A wheel without drive turns on two 32210 taper roller bearings, bore 50 mm, and this fixed axle carries them in a fork. From the wheel's middle, one fork arm spans 84 to 104 mm and is bored 50 mm. The arm on the other side spans 87 to 107 mm and is bored 60 mm. The stack of bearings and sleeves between is 168 mm long, centred, and must be clamped against the first arm only, without pulling the arms together. An M16 bolt with an 8 mm cap closes that end. Worst load is 62 kN on the wheel, at standstill. Fitters must be able to pull the axle with the fork in place; 20 a year.

Clamping the stack without bending the fork calls for a shoulder that stops on the stack, not on an arm. So the axle has a 49.98 mm shank and a 59.96 mm head. The head slides in the larger bore while its shoulder presses the stack against the far arm.

The shank is 187 mm long and ends 1 mm inside the arm's outer face, so the cap pulls on the axle and never bottoms on its end. The head stands 2 mm out of its arm. The thread is 28 mm deep.

With 31 kN at each bearing and about 42 mm to the arm's middle, bending reaches roughly 105 MPa. I turn it from 42CrMo4, which leaves a wide margin for knocks, and black it, since a thicker coating would spoil the sliding fits. It comes out toward the head's side.

The model, in CadQuery:

```python
"""Castor axle."""

import cadquery as cq

LEAD_IN = 0.5
PITCH = {3: 0.5, 4: 0.7, 5: 0.8, 6: 1, 8: 1.25, 10: 1.5, 12: 1.75, 14: 2, 16: 2}
PLATE_T = 20
ARM_X = 84
FLOAT = 3  # each wheel is drawn against one arm, and has this gap at the other
AXLE_D = 50
AXLE_HEAD_D = 60
AXLE_THREAD = 28


def turned(*profile):
    """Revolves (diameter, z) points about z."""
    points = [(d / 2, z) for d, z in profile]
    return cq.Workplane("XZ").polyline(points).close().revolve(360, (0, 0, 0), (0, 1, 0))


FACE_X = ARM_X + PLATE_T


def make_castor_axle():
    """From its shoulder, which draws the bearings against one arm; its head slides in the other."""
    d, head, top, length = AXLE_D - 0.02, AXLE_HEAD_D - 0.04, FLOAT + PLATE_T + 2, ARM_X + FACE_X - 1
    size = 16
    axle = turned((0, top), (head - 2, top), (head, top - 1), (head, LEAD_IN), (head - 1, 0), (d, 0), (d, 2 - length), (d - 4, -length), (0, -length))
    end = cq.Workplane("XY", origin=(0, 0, -length))
    thread = end.circle(size / 2).extrude(AXLE_THREAD)
    drill = end.circle((size - PITCH[size]) / 2).extrude(AXLE_THREAD + 3 * PITCH[size])
    return axle.cut(thread).cut(drill)


result = make_castor_axle()
```
